- Job: turn the wheel axle of a small solar toy, and set where that axle sits endways.
- Datum: middle of the tooth width, on the axle's line.
- Axle: 1.5 mm steel wire with a knurl 4 mm long under the gear, its crests 0.1 mm proud all round. The piece must never slip or come off.
- Drives from a pinion of 8 teeth, module 0.3, 20°, shift +0.4, tip diameter 3.1 mm, at 6 mm centres. Its teeth reach 1.8 mm inward and 1.5 mm outward of the datum. Further inward it has a 3.2 mm collar.
- Fixed thrust faces: 3.85 mm inward and 2.9 mm outward. Total end float wanted: 0.4 mm.
- 0.25 mN·m at stall, 2,500 rpm free, no grease.
- Needed: 200,000 a year.

Centres of 6 mm at module 0.3 leave 32 teeth beside the pinion's 8. The shift is −0.4, to balance the pinion's, and the teeth are thinned by 0.05 mm for backlash. At stall they carry 0.25 / 4.8 = 0.05 N, so a width of 2 mm is ample. It also keeps the disc 0.8 mm clear of the pinion's collar, which would otherwise foul the teeth.

The hub does the second job. It is 6.35 mm long in a room of 6.75, so it sets the axle's float without washers. At 3.6 mm diameter it leaves about 1 mm of wall round the 1.48 mm bore, for the knurl to cut into.

Acetal is moulded because it runs dry on both the pinion and the thrust faces. A gate scar on a thrust face would rub, so the gate sits in a well 0.6 mm deep in the hub's outer end. Both hub ends are chamfered 0.3 mm.

The model, in CadQuery:

```python
"""Gear."""

import math
import cadquery as cq

RIB = 1
LEAD = 0.3
AXLE_D = 1.5
KNURL_TIGHT = 0.02
MODULE, PRESSURE_ANGLE, SHIFT, BACKLASH = 0.3, 20, 0.4, 0.05
GEAR_TEETH = 32
MOTOR_X = -7.5
GEAR_W, GEAR_HUB_D, GEAR_X, END_FLOAT = 2, 3.6, -12.4, 0.2
GATE_AT, GATE_WELL_D, GATE_WELL_DEPTH = 1.25, 1.4, 0.6  # a well with ramped sides in the hub's outer end keeps the gate's scar under the thrust face
CAPSULE_L = 35
BEARING_L = 2.2
BULKHEAD_X = MOTOR_X - RIB / 2 - 0.05
GEAR_HUB_X = (BEARING_L + END_FLOAT - CAPSULE_L / 2, BULKHEAD_X - RIB / 2 - END_FLOAT)  # the hub fills the room from bearing to bulkhead and locates the axle


def polar(radius, degrees):
    return radius * math.cos(math.radians(degrees)), radius * math.sin(math.radians(degrees))


def socket(diameter, depth, z):
    """The room of a bore with a lead-in at its mouth; it runs up from z."""
    r = diameter / 2
    return (
        cq.Workplane("XZ", origin=(0, 0, z))
        .polyline([(0, 0), (r + LEAD * 0.7, 0), (r, LEAD), (r, depth), (0, depth)])
        .close()
        .revolve(360, (0, 0), (0, 1))
    )


def tooth_outline(teeth, shift, tip_d, thinning):
    """An involute spur gear's outline, one tooth on +x."""
    alpha = math.radians(PRESSURE_ANGLE)
    pitch_r = MODULE * teeth / 2
    base_r, root_r, tip_r = pitch_r * math.cos(alpha), pitch_r - MODULE * (1.25 - shift), tip_d / 2
    thickness = MODULE * (math.pi / 2 + 2 * shift * math.tan(alpha)) - thinning

    def half_angle(r):
        a = math.acos(min(base_r / r, 1))
        return math.degrees(thickness / (2 * pitch_r) + math.tan(alpha) - alpha - math.tan(a) + a)

    start_r, step = max(base_r, root_r + 0.05), 360 / teeth
    mid_r = (start_r + tip_r) / 2
    root_a, mid_a, tip_a = half_angle(start_r), half_angle(mid_r), half_angle(tip_r)
    outline = cq.Workplane("XY").moveTo(*polar(root_r, -root_a))
    for tooth in (k * step for k in range(teeth)):
        outline = (
            outline.lineTo(*polar(start_r, tooth - root_a))
            .threePointArc(polar(mid_r, tooth - mid_a), polar(tip_r, tooth - tip_a))
            .threePointArc(polar(tip_r, tooth), polar(tip_r, tooth + tip_a))
            .threePointArc(polar(mid_r, tooth + mid_a), polar(start_r, tooth + root_a))
            .lineTo(*polar(root_r, tooth + root_a))
            .threePointArc(polar(root_r, tooth + step / 2), polar(root_r, tooth + step - root_a))
        )
    return outline.close()


inner_end, hub_l = GEAR_X - GEAR_HUB_X[1], GEAR_HUB_X[1] - GEAR_HUB_X[0]
hub = (
    cq.Workplane("XY", origin=(0, 0, inner_end))
    .circle(GEAR_HUB_D / 2)
    .extrude(hub_l)
    .faces("<Z or >Z")
    .edges()
    .chamfer(LEAD)
)
gate_well = cq.Workplane(
    obj=cq.Solid.makeCone(
        GATE_WELL_D / 2,
        GATE_WELL_D / 2 + GATE_WELL_DEPTH,
        GATE_WELL_DEPTH,
        pnt=cq.Vector(GATE_AT, 0, GEAR_X - GEAR_HUB_X[0] - GATE_WELL_DEPTH),
    )
)
gear = (
    tooth_outline(GEAR_TEETH, -SHIFT, MODULE * (GEAR_TEETH + 2 - 2 * SHIFT), BACKLASH)
    .extrude(GEAR_W)
    .translate((0, 0, -GEAR_W / 2))
    .union(hub)
    .cut(socket(AXLE_D - KNURL_TIGHT, hub_l, inner_end))
    .cut(gate_well)
)

result = gear
```
